- Softens the landing of a spraying drone and covers the open end of its skid.
- The skid is a level aluminium tube, 20 mm outside. Its last 192 mm are free.
- Inboard of that, a leg fitting reaches 13.4 mm below the skid's axis. It must not touch flat ground when the drone is parked.
- Load: four cushions share the weight. Each carries 116 N standing and about 350 N in a hard landing.
- It must stay on when dragged over stubble, and be replaceable in the field by hand.
- Mud, water, sunlight and crop chemicals.
- 800 a year.

A thick foam sleeve does the springing and the covering at once. It is pressed in a split mould round a core, which draws out of the open end, so the bore is plain and only one end is closed.

The bore is 18 mm for a 20 mm tube. The stretched foam grips by itself, and a worn cushion pulls off by hand. The closed end is 6 mm thick and covers the tube's sawn edge.

Outside it is 40 mm across, which before the foam sinks holds the skid's axis 20 mm up and the leg fitting 6.6 mm clear of flat ground. In a hard landing the foam can give by that much before metal touches.

It is 120 mm long, well within the free tube. If it flattens to a strip 20 mm wide, the standing load is 116 / (120 × 20) = 0.05 MPa. The foam has then sunk by 20 − √(20² − 10²) = 2.7 mm, which leaves the leg fitting of a parked drone 3.9 mm clear. The foam must be no softer than that. The outer edges are rounded, 6 mm at the open end, so that stubble does not catch them.

CAD program (CadQuery, mm):

```python
"""Skid cushion."""

import cadquery as cq

CUSHION_D, CUSHION_BORE, CUSHION_LEN, CUSHION_END = 40, 18, 120, 6

r = CUSHION_D / 2
result = (
    cq.Workplane("XY")
    .circle(r)
    .extrude(CUSHION_LEN)
    .faces("<Z")
    .edges()
    .fillet(3)
    .faces(">Z")
    .edges()
    .fillet(6)
    .cut(
        cq.Workplane("XY", origin=(0, 0, CUSHION_END))
        .circle(CUSHION_BORE / 2)
        .extrude(CUSHION_LEN - CUSHION_END)
    )
)
```
